Six of these in a row carry the magnets of a servo motor's rotor, so we need 18,000 a year.

Each is shrunk hot onto a 40.05 mm shaft seat and takes 32.5 mm of its length. Round it lie six magnet arcs of 54°, 32 mm inside radius, 6.9 thick and 32.2 long, on 0.1 mm of glue. The hub must space them evenly and keep them from sliding lengthwise; only at the two ends of the row does a balance ring, 76 mm across, stop them instead. The hub also closes the magnetic circuit: each pole sends 0.37 mWb through it, half to each side.

For smooth torque every ring of magnets stands 1.67° further round than the one before. A 4 × 16 mm spring pin between neighbours sets that angle during the hot fit. Torque per hub is at most 6.3 Nm, speed 3000 rpm.

Ribs and pin holes all run lengthwise, so the hub can be pressed from iron powder and sintered in one shape. Only the bore is ground, to 40 mm, for 0.05 mm of shrink.

The outside is 63.8 mm, which leaves the 0.1 mm for glue under the magnets. The wall of 11.9 mm carries half a pole's flux at 0.000185/(0.0119 × 0.0325) = 0.48 T, far from saturation.

Six ribs, 3.1 mm wide and 1.5 high, fit the 3.35 mm gaps between the magnets. Because the next hub is turned, its ribs stand about 0.8 mm across the magnets' ends and stop them.

Two pin holes lie at 26 mm radius, one of 4 mm to grip the pin and one of 4.2 to slip over the neighbour's. Only 1.67° apart they would run into each other, so the second is moved to the far side, at 181.67°. The mouths of the bore are relieved and chamfered.

The spring pin does not suit the 4.2 mm hole. Free, it is 4.4 to 4.6 mm across, and the end that stands out of its 4 mm hole springs open again, up to 0.4 mm too wide, so a hot hub can jam on it before it is home. So the rotor's designer is asked to put a half-length reverse-taper grooved pin of 4 × 16 mm in its place, driven 11 mm deep with its grooved end first. Its grooved half grips in the 4 mm hole, and the 5 mm that stand out are plain, 4 mm across at most, and slip into the 4.2. Both holes suit this pin.

CAD program (build123d, mm):

```python
"""Rotor hub. Carries one ring of magnets between its ribs; the staggered ribs of the next hubs stop them lengthwise."""

from math import cos, radians, sin
from build123d import *

LEAD_IN = 0.5
STACK_L = 195
SLOTS = 36
POLES = 6
SLOT_PITCH, POLE_PITCH = 360 / SLOTS, 360 / POLES
MAGNET_BORE = 64
MAGNET_RINGS = 6
GLUE = 0.1
CORE_D, CORE_BORE, CORE_L = MAGNET_BORE - 2 * GLUE, 40, STACK_L / MAGNET_RINGS
STAGGER = SLOT_PITCH / MAGNET_RINGS
CORE_RIB_W, CORE_RIB_H = 3.1, 1.5
PIN_D = 4
PIN_R = 26
PIN_SLIP = 0.2  # over the plain end of the neighbour's grooved pin
CORE_TURN = 180 + STAGGER  # from one hub to the next


def polar(r, angle):
    return r * cos(radians(angle)), r * sin(radians(angle))


def circle_of(pcd, angles):
    return [polar(pcd / 2, a) for a in angles]


CORE_HOLES = circle_of(2 * PIN_R, (0, CORE_TURN))  # a hub's own pin, and the one of the hub behind it


def section(points):
    """A half section of (radius, z) points, to revolve about z."""
    with BuildSketch(Plane.XZ) as sketch:
        Polygon(*points, align=None)
    return sketch.sketch


def core_outline():
    with BuildSketch() as outline:
        Circle(CORE_D / 2)
        with PolarLocations(CORE_D / 2, POLES, POLE_PITCH / 2):
            RectangleRounded(2 * CORE_RIB_H, CORE_RIB_W, 0.5)
    return outline.sketch


bore, land = CORE_BORE / 2, 0.2
with BuildPart() as hub:
    extrude(core_outline(), CORE_L)
    mouth = [(0, 0), (bore + land + LEAD_IN, 0), (bore + land, LEAD_IN), (bore, LEAD_IN)]
    revolve(section(mouth + [(r, CORE_L - z) for r, z in mouth[::-1]]), Axis.Z, mode=Mode.SUBTRACT)
    for place, d in zip(CORE_HOLES, (PIN_D, PIN_D + PIN_SLIP)):
        with Locations(place):
            Hole(d / 2)

result = hub.part
```
